Behind a gimbal's roll motor sits a 32 mm ring with a recess 27 mm across and 8 mm deep, and this part closes it, covering the motor's screw heads and guiding two 1.2 mm leads that arrive from above and turn forward into the motor's hollow shaft on the axis. The ring has M2 threads in the recess floor, 10 mm to the left and right of the axis and 4 mm deep or more. The leads pass a nylon bush made for a 5 mm hole, 4.8 mm long, and must not chafe as the camera rolls 45 degrees each way outdoors; 200 are needed a year.

Nearly every surface is round, so the cap is turned from 6061-T6 bar and then drilled for leads and screws.

It matches the ring's 32 mm and stands 13 mm behind it. A 3 mm spigot, 26.92 mm across, centres it in the recess with 0.08 mm of play.

Inside it is hollowed to 24 mm, with a 1.5 mm end wall. The lead hole, 5 mm for the bush, is in the top, 6 mm behind the ring. From there to the recess floor the leads have 14 mm in which to turn toward the shaft, and the 4 mm side wall holds the bush.

Two countersunk M2 x 25 screws run through the hollow, one on each side of the leads. From the end face to the recess floor is 13 + 8 = 21 mm, so 4 mm of each screw is in thread.

The part in CadQuery (millimetres):

```python
"""Roll cap. Covers the roll motor's screws and leads; two countersunk screws draw it onto the ring.

The origin is the middle of the rear end face; z runs forward to the ring and y points up.
"""

import cadquery as cq

M2_CLEAR = 2.4
LEAD_IN = 0.3
CAN_D = 32
BLUE_RECESS = 27
END_CAP_L = 13
END_CAP_SPIGOT = 3
END_CAP_SPIGOT_D = BLUE_RECESS - 0.08
END_CAP_SCREWS, END_CAP_SINK = [(-10, 0), (10, 0)], 4.5

END_CAP_BORE, END_CAP_FLOOR, END_CAP_LEAD = 24, 1.5, (5, 7)

r, spigot, top, c = CAN_D / 2, END_CAP_SPIGOT_D / 2, END_CAP_L + END_CAP_SPIGOT, LEAD_IN
cap = (
    cq.Workplane("XZ")
    .polyline([
        (0, 0),
        (r - 1, 0),
        (r, 1),
        (r, END_CAP_L),
        (spigot, END_CAP_L),
        (spigot, top - c),
        (spigot - c, top),
        (END_CAP_BORE / 2, top),
        (END_CAP_BORE / 2, END_CAP_FLOOR),
        (0, END_CAP_FLOOR),
    ])
    .close()
    .revolve(360, (0, 0), (0, 1))
)
lead = cq.Workplane("XZ").center(0, END_CAP_LEAD[1]).circle(END_CAP_LEAD[0] / 2).extrude(-CAN_D)
cap = cap.cut(lead)
cap = (
    cap.faces("<Z")
    .workplane(origin=(0, 0, 0))
    .pushPoints(END_CAP_SCREWS)
    .cskHole(M2_CLEAR, END_CAP_SINK, 90, depth=2 * END_CAP_FLOOR)
)

result = cap
```
